- Closes the underside of a small servo and keeps its circuit board in place.
- Measured from the middle of the underside, z up, mm. The case above ends at z 2.0: 30.3 × 12.3 outside, 28.3 × 10.3 inside.
- Four screws, 1.4 thick with heads 2.8 × 1.1, at x ±13.45, y ±4.45. Their heads bear at z 1.3 and may not stand proud.
- Motor 12 across at x −7.4: can ends at z 2.2, tags at z 1.2.
- Board underside at z 2.1, held from above by ribs at x 0.2 and 9.4 along both sides. It has round notches of 4.6 about the two screws at +x. Transistors under it, between x 0 and 6.3, need 1.2 of height.
- A rubber lead grommet, flange 6 wide, sits in the case's end wall at +x, in a notch open at z 2.0 from which it stands 0.4 proud, and must be pressed upward.
- Assemblers should not have to look which way round it goes.
- 20,000 a year, dusty use.

To fit either way round, the cover has two like ends: lips, posts and pocket are all repeated about the middle. It is injection moulded in PA6-GF30, with the tray, lips and posts formed by one core.

The floor is 1.0 mm thick, which clears the motor's tags by 0.2 mm. A centred pocket thins it to 0.8 mm and gives the transistors 1.3 mm. Notches 3.2 mm square in the corners keep the screw heads 0.2 mm inside the underside and leave 0.7 mm of nylon under them.

Lips 0.9 mm high stand only at the corners. They enter the case with 0.04 mm of play, so they locate the cover. They are cut away at the motor and the grommet, and alike at the other end, so in the board's notches only their outer tips come within 0.1 mm. There they stop the board toward +x, and the case's wall round the motor stops it toward −x, 0.1 mm away; sideways the case's walls hold it, 9.8 mm wide, with about 0.2 mm of play each way. Posts end 0.1 mm under the board, which leaves room for a thick one. The flat rim closes the grommet's notch and squeezes the rubber.

The part in FreeCAD (millimetres):

```python
"""Bottom cover. Its two ends are alike, so it fits either way round."""

from math import radians, tan
import FreeCAD as App
import Part
from FreeCAD import Vector

LENGTH, WIDTH, CORNER = 30, 12, 1.5
DRAFT = 0.5
EDGE = 0.5
Z_COVER = 2.0  # seam of the bottom cover
Z_SEAM = 17.5
NOTCH, Z_HEAD = 3.2, 1.3
X_OUTPUT = 4.8
LAST_CENTRES = 6.5
FIRST_CENTRES = 5.7
X_CENTRE = X_OUTPUT - LAST_CENTRES
X_MOTOR = X_CENTRE - FIRST_CENTRES
WALL = 1.0
FIT = 0.05
INSIDE_RADIUS = 0.3
LIP, LIP_HIGH, LIP_PLAY = 0.85, 0.9, 0.04
SCREW_X = 13.45
SCREW_Y = 4.45
CLEAR_D = 1.48
RIB = 0.8
BOARD_RIB_X, BOARD_RIB_OUT, POST_LONG = (0.2, 9.4), 0.6, 1.3  # the case's ribs above the board, and the posts below it
BREAK = 0.1
MOTOR_D = 12
Z_BOARD = 2.1
BOARD_NOTCH_D, BOARD_PLAY = 4.6, 0.1
FET_Y = 3
SHIFTER_X = 4.9
NECK_WIDE = 5
FLANGE = 0.5
SLOPE = tan(radians(DRAFT))
FLARE = (Z_SEAM - Z_COVER) * SLOPE


def rounded_block(length, width, radius, z, height, x=0.0, y=0.0):
    """A block with rounded upright edges, centred on x, y and standing on z."""
    up = Vector(0, 0, 1)
    x0, x1 = x - length / 2, x + length / 2
    y0, y1 = y - width / 2, y + width / 2
    r = radius
    edges = [
        Part.makeLine(Vector(x0 + r, y0, z), Vector(x1 - r, y0, z)),
        Part.makeCircle(r, Vector(x1 - r, y0 + r, z), up, 270, 360),
        Part.makeLine(Vector(x1, y0 + r, z), Vector(x1, y1 - r, z)),
        Part.makeCircle(r, Vector(x1 - r, y1 - r, z), up, 0, 90),
        Part.makeLine(Vector(x1 - r, y1, z), Vector(x0 + r, y1, z)),
        Part.makeCircle(r, Vector(x0 + r, y1 - r, z), up, 90, 180),
        Part.makeLine(Vector(x0, y1 - r, z), Vector(x0, y0 + r, z)),
        Part.makeCircle(r, Vector(x0 + r, y0 + r, z), up, 180, 270),
    ]
    return Part.Face(Part.Wire(edges)).extrude(Vector(0, 0, height))


def four_corners(shape):
    """The shape and its mirror images in the other three quarters of the plan."""
    pair = [shape, shape.mirror(Vector(0, 0, 0), Vector(1, 0, 0))]
    return pair + [s.mirror(Vector(0, 0, 0), Vector(0, 1, 0)) for s in pair]


def edges_at(shape, z):
    """The edges that lie level at height z."""
    return [e for e in shape.Edges if all(abs(v.Z - z) < 1e-4 for v in e.Vertexes)]


def corner_notches(height, grow=0.0):
    size = 2 * (NOTCH + grow)
    return four_corners(
        rounded_block(size, size, CORNER + grow, 0, height, LENGTH / 2 + FLARE, WIDTH / 2 + FLARE)
    )


def cover_tray():
    """The hollow of the bottom cover, with a pocket that lies under the board's transistors either way round"""
    inset = WALL - FLARE
    tray = rounded_block(LENGTH - 2 * inset, WIDTH - 2 * inset, CORNER - inset, WALL, Z_COVER - WALL)
    tray = tray.cut(corner_notches(Z_COVER, LIP))
    tray = tray.makeFillet(INSIDE_RADIUS, edges_at(tray, WALL))
    pocket = rounded_block(2 * SHIFTER_X + 3, 2 * FET_Y + 2.8, 0.5, RIB, Z_COVER - RIB)
    return tray, pocket


cover = rounded_block(LENGTH + 2 * FLARE, WIDTH + 2 * FLARE, CORNER + FLARE, 0, Z_COVER)
cover = cover.makeChamfer(EDGE, edges_at(cover, 0))
cover = cover.cut(corner_notches(Z_HEAD))
for hollow in cover_tray():
    cover = cover.cut(hollow)

passage = CLEAR_D / 2 + FIT
cover = cover.cut(four_corners(Part.makeCylinder(passage, Z_COVER + 1, Vector(SCREW_X, SCREW_Y, 0))))

# Lips that enter the corners of the case above and the notches of the board, clear of screws, motor and grommet
lip_x = LENGTH / 2 - WALL + FLARE - LIP_PLAY
lip_y = WIDTH / 2 - WALL + FLARE - LIP_PLAY
neck_y = NECK_WIDE / 2 + FLANGE + 0.1
lip = Part.makeCylinder(BOARD_NOTCH_D / 2 - BOARD_PLAY, LIP_HIGH, Vector(SCREW_X, SCREW_Y, Z_COVER))
lip = lip.common(Part.makeBox(lip_x, lip_y - neck_y, LIP_HIGH, Vector(0, neck_y, Z_COVER)))
lip = lip.cut(Part.makeCylinder(MOTOR_D / 2 + BREAK, LIP_HIGH, Vector(-X_MOTOR, 0, Z_COVER)))
lip = lip.cut(
    rounded_block(4 * passage, 4 * passage, passage, Z_COVER, LIP_HIGH, SCREW_X + passage, SCREW_Y + passage)
)
lip = lip.makeChamfer(2 * BREAK, edges_at(lip, Z_COVER + LIP_HIGH))
added = four_corners(lip)

# Posts under the board's ribs, which leave room for the thickest board
for x in BOARD_RIB_X:
    # rooted in the floor and the wall
    corner = Vector(x - POST_LONG / 2, WIDTH / 2 - WALL + FLARE - BOARD_RIB_OUT, RIB)
    added += four_corners(Part.makeBox(POST_LONG, 2 * BOARD_RIB_OUT, Z_BOARD - BOARD_PLAY - RIB, corner))

result = cover.fuse(added).removeSplitter()
Part.show(result)
```
